The battery bay of a pallet truck rises with the forks. Design its side wall on the far side. Sizes are ahead of the bay's fork-side face, up from the floor, and out from the truck's middle.
- The tray, beam and heel webs inside reach 374 mm out and are welded to the wall. The back plate reaches 341 mm out.
- The wall closes the bay from the fork-side face to 320 mm ahead, up to a cap at 885 mm.
- The fork heel brings in a 3 kN m bending moment, in the wall's plane.
- A fixed post stands 324 to 452 mm ahead and 325 to 337 mm out, from 715 mm up. The bay rises 120 mm beside it. Keep 25 mm for fingers.
- From outside, a pin with a Ø36 head goes in at 138 ahead, 108 up. A boring bar in a Ø40 bush goes in at 262 ahead, 600 up.
- 120 a year.

A flat wall would need separate corner pieces, so this one is a laser-cut 6 mm S355 plate folded along both upright edges. The rear fold meets the back plate at 341 mm for a straight weld. The front fold stiffens the free edge. In the plane of the wall, 3 kN m on a section 6 x 320 mm gives about 29 MPa.

The front fold would pass 6 mm from the post. From 570 mm up it is therefore cut back to 362 mm out, 25 mm clear of the post sideways. The notch starts that low because the bay rises: at full lift its lower end is at 690 mm, still 25 mm below the post's foot. The notch leaves a leg of only 18 mm, which would slip into the press brake's die: 6 mm plate needs about 35 mm. So the blank is laser-cut without the notch, folded with the full 39 mm leg, and notched afterwards.

Two Ø42 holes let in the pin's head and the boring bar's bush, and are plugged afterwards. The bottom edge is cut to a stepped curve between 45 and 84 mm above the floor.

The model, in build123d:

```python
"""Far bay side."""

from math import acos, sin, tan
from build123d import *

ADD = Mode.ADD
CUT = Mode.SUBTRACT
ROCKER_PIVOT = (-138, 108)
LINK_PIVOT = (-262, 600)
BAY_FRONT, BAY_HALF, BAY_TOP, BAY_T, BAY_R, BAY_RETURN = -320, 380, 885, 6, 10, 341
RETURN_NOTCH = (362, 570)
BAY_WAY = 42


def chain(corners, closed):
    """Edges through corners (u, v) or (u, v, radius)."""
    points, runs = [Vector(c[0], c[1]) for c in corners], []
    for k, (p, c) in enumerate(zip(points, corners)):
        if len(c) < 3 or not c[2]:
            runs.append([p])
            continue
        a, b = (points[k - 1] - p).normalized(), (points[(k + 1) % len(points)] - p).normalized()
        half = acos(a.dot(b)) / 2
        runs.append([p + a * (c[2] / tan(half)), p + (a + b).normalized() * (c[2] / sin(half) - c[2]), p + b * (c[2] / tan(half))])
    edges = []
    for run, after in zip(runs, runs[1:] + runs[:1] * closed):
        if len(run) == 3:
            edges.append(Edge.make_three_point_arc(*run))
        if (after[0] - run[-1]).length > 1e-6:
            edges.append(Edge.make_line(run[-1], after[0]))
    return Wire(edges)


def upward(wire):
    face = Face(wire)
    return face if face.normal_at().Z > 0 else -face


def outline(*corners):
    return upward(chain(corners, True))


def shifted(corners, by, closed=False):
    """The same corners with every edge moved to its left."""
    points, out = [Vector(c[0], c[1]) for c in corners], []
    for k, (p, c) in enumerate(zip(points, corners)):
        a = (p - points[k - 1] if k or closed else points[1] - p).normalized()
        b = (points[(k + 1) % len(points)] - p).normalized() if k + 1 < len(points) or closed else a
        q = p + Vector(0, 0, 1).cross(a + b) * (by / (1 + a.dot(b)))
        out.append((q.X, q.Y, c[2] - by * (1 if a.cross(b).Z > 0 else -1) if len(c) > 2 and c[2] else 0))
    return out


def strip(path, thickness):
    """The section of a bent sheet that lies to the left of a path."""
    return outline(*path, *shifted(path, thickness)[::-1])


def rect(u0, u1, v0, v1, r=0):
    return outline((u0, v0, r), (u1, v0, r), (u1, v1, r), (u0, v1, r))


def disc(d, at=(0, 0)):
    return Face(Wire.make_circle(d / 2, Plane((*at, 0))))


def plane(axis, at):
    """Sketch planes: (y, z) across x, (x, z) across y, (x, y) across z."""
    return {"x": Plane.YZ.offset(at), "y": Plane.XZ.offset(-at), "z": Plane.XY.offset(at)}[axis]


def pad(sketch, axis, start, end, mode=ADD):
    """Extrudes sketches along an axis, or along the normal of a plane, from start to end."""
    base = plane(axis, start) if isinstance(axis, str) else axis.offset(start)
    faces = [base * f for s in (sketch if isinstance(sketch, list) else [sketch]) for f in s.faces()]
    extrude(faces, amount=abs(end - start), dir=base.z_dir * (-1 if axis == "y" else 1) * (1 if end > start else -1), mode=mode)


def holes(d, spots, axis, start, end):
    pad([disc(d, at) for at in spots], axis, start, end, CUT)


side = 1

bend = BAY_R + BAY_T
with BuildPart() as wall:
    pad(strip([(BAY_FRONT, -BAY_RETURN), (BAY_FRONT, -BAY_HALF, bend), (0, -BAY_HALF, bend), (0, -BAY_RETURN)], BAY_T), "z", 40, BAY_TOP)
    pad(outline((BAY_FRONT, 40), (0, 40), (0, 52), (-24, 52), (-95, 42, 120), (-200, 84, 120), (BAY_FRONT, 84)), "y", -BAY_HALF, -BAY_RETURN, CUT)
    pad(rect(-RETURN_NOTCH[0], 0, RETURN_NOTCH[1], BAY_TOP + 10, 6), "x", BAY_FRONT, BAY_FRONT + BAY_T, CUT)  # clear of the post
    holes(BAY_WAY, [ROCKER_PIVOT], "y", -BAY_HALF, -BAY_RETURN)  # way in for the rocker's pin
    if side > 0:
        holes(BAY_WAY, [LINK_PIVOT], "y", -BAY_HALF, -BAY_RETURN)  # way in for the bar that bores the six upper lugs in line
        mirror(about=Plane.XZ, mode=Mode.REPLACE)

result = wall.part
```
